A level brace ties the two legs of a drone's landing hoop together. This part joins one end of the brace to a leg.

The leg is an aluminium tube, 40 mm outside, leaning 5.5 degrees from the vertical with its top toward the other leg. The brace is drawn aluminium tube, 30 mm outside, and ends 44 mm from the leg's axis. An M8 screw comes through the leg from outside, square to the leg, and its tip reaches 39.5 mm past the leg's axis. A sleeve in the leg takes the screw's pull, so the leg may be clamped firmly.

In a hard landing each leg takes about 1.2 kN, half of it sideways as well. Through the leg's leverage the brace sees about 1.2 kN, push or pull. Wet ground and fertiliser are normal. Please plan for 400 a year.

The job is to turn a leaning round leg into a square end for a level tube. I turn the body from 36 mm 6061 bar and mill one face with a hollow of 40.1 mm diameter, tilted 5.5 degrees. It touches the leg over about 30 mm of width, so the brace cannot rock, and the tilt is built in rather than bent in.

The M8 thread is tilted by the same angle, so the screw's head sits flat on the sleeve's end. The screw engages over 39.5 - 20 = 19.5 mm, well over twice its diameter.

At the other end a socket 26 mm deep takes the brace. It is 30.4 mm wide, and epoxy fills the play that drawn tube needs. The bond has 3.14 x 30 x 26 = 2,450 mm², so 1.2 kN gives only 0.5 MPa. The socket's mouth is chamfered to let the tube in.

CAD program (CadQuery, mm):

```python
"""Brace foot. Origin on the leg's axis, z along the brace, x up."""

import cadquery as cq

LEAD_IN = 0.5
SLIP = 0.1  # on the diameter of a seat
DRAWN_PLAY = 0.4
LEG_D = 40
SPLAY = 5.5
BRACE_D = 30
BRACE_FOOT_D, BRACE_FOOT = 36, (13, 44, 70)  # from the leg's axis: start, the tube's seat, end


def turned(profile):
    """A solid of revolution about z, from its points (r, z)."""
    return cq.Workplane("XZ").polyline(profile).close().revolve(360, (0, 0), (0, 1))


FOOT_HOLLOW = LEG_D + SLIP


def foot_profile():
    """Outside from the leg on, and the socket from its mouth in."""
    r, seat, (start, floor, end) = BRACE_FOOT_D / 2, (BRACE_D + DRAWN_PLAY) / 2, BRACE_FOOT
    return [(r, start), (r, end - 3), (r - 1.5, end)], [(seat + LEAD_IN, end), (seat, end - LEAD_IN), (seat, floor)]


outside, socket = foot_profile()
leg = (
    cq.Workplane("XY")
    .circle(FOOT_HOLLOW / 2)
    .extrude(LEG_D, both=True)
    .rotate((0, 0, 0), (0, 1, 0), 90 - SPLAY)
)
bore = (
    cq.Workplane("XY")
    .circle(8 / 2)
    .extrude(BRACE_FOOT[1] + 3)
    .rotate((0, 0, 0), (0, 1, 0), -SPLAY)
)

result = (
    turned([(0, BRACE_FOOT[0]), *outside, *socket, (0, BRACE_FOOT[1])])
    .cut(leg)
    .cut(bore)
)
```
